A servo nods a robot's head, but a ball bearing must carry the head. This piece joins servo, bearing and head on one axis. Measured from the face of the servo's horn, the bearing (20 × 27 × 4 mm, inner ring 22 mm outside) lies from 1.5 to 5.5 mm, and the head's cheek starts at 8 mm. The horn is 20 mm across, with a centring recess 6 mm wide and 1 mm deep, and four M3 threads on a 14 mm circle. Screws come from the cheek's side and go through to the horn. The cheek has a half-round saddle that sits on this piece beyond the bearing. The joint passes 2 N m at stall, and up to about 115 N across the axis when someone leans on the head. Output is 20 a year.

Everything here depends on three diameters sharing an axis, so it is a turned piece, in 6061-T6.

The journal is 20.01 mm, a light press in the bearing's inner ring. It runs on past the bearing to 8 mm, where the cheek's saddle rests on it. A shoulder 22 mm across and 1.5 mm thick sets the bearing's place and touches only the inner ring.

On the horn's side a pilot of 5.95 mm, 0.8 mm high, enters the recess without reaching its floor. It lines the servo up with the bearing, so the servo isn't forced sideways when the screws are tightened.

Four 3.2 mm holes let the screws clamp cheek, hub and horn in one stack. At stall they would share 2 N m / 7 mm = 286 N, about 71 N each, even without friction. The holes leave 1.4 mm of metal to the journal's surface, so the circle could hardly be larger.

The part in CadQuery (millimetres):

```python
"""Pitch hub."""

import cadquery as cq

CHEEK_X = 33
HORN_X, HUB_D, HUB_SHOULDER_D, HUB_SHOULDER_T, HUB_PILOT_D, HUB_PILOT_H = 25, 20.01, 22, 1.5, 5.95, 0.8  # the hub between the horn's face and the right cheek
HUB_L = CHEEK_X - HORN_X
CHAMFER = 0.5
HORN_PCD = 14
M3_CLOSE = 3.2

c, journal, shoulder, pilot = CHAMFER, HUB_D / 2, HUB_SHOULDER_D / 2, HUB_PILOT_D / 2
hub = (
    cq.Workplane("XZ")
    .polyline([(0, -HUB_PILOT_H), (pilot - 0.3, -HUB_PILOT_H), (pilot, 0.3 - HUB_PILOT_H), (pilot, 0), (shoulder, 0), (shoulder, HUB_SHOULDER_T),
               (journal, HUB_SHOULDER_T), (journal, HUB_L - c), (journal - c, HUB_L), (0, HUB_L)])
    .close()
    .revolve(360, (0, 0, 0), (0, 1, 0))
)
screw_holes = (
    cq.Workplane("XY")
    .polarArray(HORN_PCD / 2, 45, 360, 4)
    .circle(M3_CLOSE / 2)
    .extrude(HUB_L)
)

result = hub.cut(screw_holes)
```
